Needed: 8,000 covers a year for the rear of a servo motor that works in dusty halls and travels by parcel post. Measured from the housing's rear rim, the encoder inside stands out 5.3 mm over a diameter of 50 mm; the rim has a round opening of 98.6 mm, with bays that reach 52 mm from the axis above, below and to the sides, and M3.5 threads at radius 54 mm, at 55, 125, 210 and 330 degrees, and extends 55 mm from the axis to the sides and below. A soft seal, 1.5 mm thick when free, must be pressed to 1.0 mm all round, the cover must be earthed through the housing, and cable connectors swing past 65 mm above the axis.

The cover needs a stiff dome and exact stops at little cost, so it is die cast to size in A380 with cored screw holes.

The plate and dome are 2 mm thick. The dome rises 6.5 mm above the plate, and its inside stands 2.2 mm clear of the encoder. A sunk ring round the dome does two jobs: it stiffens the thin plate, and its back, which tapers, enters the housing's opening with 0.44 mm of play all round at the rim, which guides the cover on. The screws, with 0.2 mm of play all round in their holes, then place it more closely.

Screws alone would crush a soft seal unevenly. At each screw a pad 1 mm high, 3.2 × 7 mm, lands on the housing's metal. It takes the screw's force, sets the seal's squeeze at a third, and earths the cover because it is left bare of paint. The holes are 3.9 mm for M3.5 screws.

The model, in build123d:

```python
"""Rear cover. z = 0 is the plate's underside, 1 mm outside the housing's rim; z points away from the motor, and y up."""

from math import cos, radians, sin
from build123d import *

LOBE_HALF = 35
TUB_R, TUB_HALF, TUB_SHOULDER, TUB_FOOT, TUB_CORNER = 53.3, 56.2, 25, 24.4, (1.5, 7.5)
PLATFORM_HALF = 36.2
ROOM_D = 98.6
GASKET_GAP = 1
STOP_W = 3.2
STOP_L = 7
COVER_T, COVER_INSET, COVER_TOP = 2, 1.4, 54.2
MOAT_D, MOAT_DEPTH, DOME_D, DOME_FLAT_D, DOME_H, DOME_BREAK = 94.4, 2.5, 85.6, 64, 6.5, 18
COVER_SCREW_R = 54
COVER_HOLE = 3.9
COVER_SCREWS = [55, 125, 210, 330]


def polar(r, angle, z=0):
    return Vector(r * cos(radians(angle)), r * sin(radians(angle)), z)


def rounded(corners):
    """An outline through (x, y, corner radius) points."""
    with BuildSketch() as outline:
        with BuildLine():
            Polyline(*[c[:2] for c in corners], close=True)
        make_face()
        for x, y, r in corners:
            if r:
                fillet(outline.vertices().sort_by_distance((x, y, 0))[0], r)
    return outline.sketch


def both_sides(right):
    return right + [(-x, y, r) for x, y, r in reversed(right)]


def tub_outline(inset, top, corner=TUB_CORNER[1]):
    """The rear housing's round body with its four lobes."""
    half, tower, foot = TUB_HALF - inset, PLATFORM_HALF - 0.2 - inset, TUB_FOOT - inset
    lobes = [rounded(both_sides([(half, inset + 0.2 - LOBE_HALF, corner), (half, TUB_SHOULDER - 2 * inset, 2.5)])),
             rounded(both_sides([(tower, 0, 0), (tower, top, 2.2 - inset)])),
             rounded(both_sides([(foot, -half, 4.5 - inset), (foot, 0, 0)]))]
    with BuildSketch() as outline:
        Circle(TUB_R - inset)
        add(lobes)
        fillet([v for v in outline.vertices() if abs(Vector(v).length - TUB_R + inset) < 0.001], 1.5 + inset)
    return outline.sketch


def cover_stops():
    """A place at each cover screw, with x toward the nearer side."""
    screws = [polar(COVER_SCREW_R, a) for a in COVER_SCREWS]
    return [Location(screw, 0 if screw.X > 0 else 180) for screw in screws]


floor, top, pilot = COVER_T - MOAT_DEPTH, COVER_T + DOME_H, ROOM_D / 2 - 0.2
with BuildPart() as cover:
    extrude(tub_outline(COVER_INSET, COVER_TOP), COVER_T, dir=(0, 0, 1))
    fillet(cover.edges().group_by(Axis.Z)[-1], 0.6)
    Hole(MOAT_D / 2 + 1)
    # Dome and sunk ring; the ring's back is the pilot in the housing
    with BuildSketch(Plane.XZ) as section:
        with BuildLine():
            Line((0, top), (DOME_FLAT_D / 2, top))
            TangentArc((DOME_FLAT_D / 2, top), (DOME_D / 2, floor), tangent=polar(1, -DOME_BREAK))
            inner_foot = (DOME_D / 2 - 1.6, floor - COVER_T)
            Polyline((DOME_D / 2, floor), (MOAT_D / 2 - 0.6, floor), (MOAT_D / 2, COVER_T), (pilot, COVER_T), (pilot, 0),
                     (pilot - 0.6, floor - COVER_T), inner_foot)
            TangentArc((DOME_FLAT_D / 2, top - COVER_T), inner_foot, tangent=polar(1, -DOME_BREAK))
            Polyline((DOME_FLAT_D / 2, top - COVER_T), (0, top - COVER_T), (0, top))
        make_face()
        fillet([v for v in section.vertices() if abs(v.X - DOME_FLAT_D / 2) < 0.1], 4)
        fillet([v for v in section.vertices() if DOME_D / 2 - 0.1 < v.X < MOAT_D / 2 + 0.1], 0.6)
    revolve(axis=Axis.Z)
    # Bare stops take the screws' force, earth the cover and set the sponge gasket's squeeze at a third
    with BuildSketch():
        with Locations(cover_stops()):
            RectangleRounded(STOP_W, STOP_L, 0.5, align=(Align.MIN, Align.CENTER))
    extrude(amount=-GASKET_GAP)
    with Locations([polar(COVER_SCREW_R, a) for a in COVER_SCREWS]):
        Hole(COVER_HOLE / 2)

result = cover.part
```
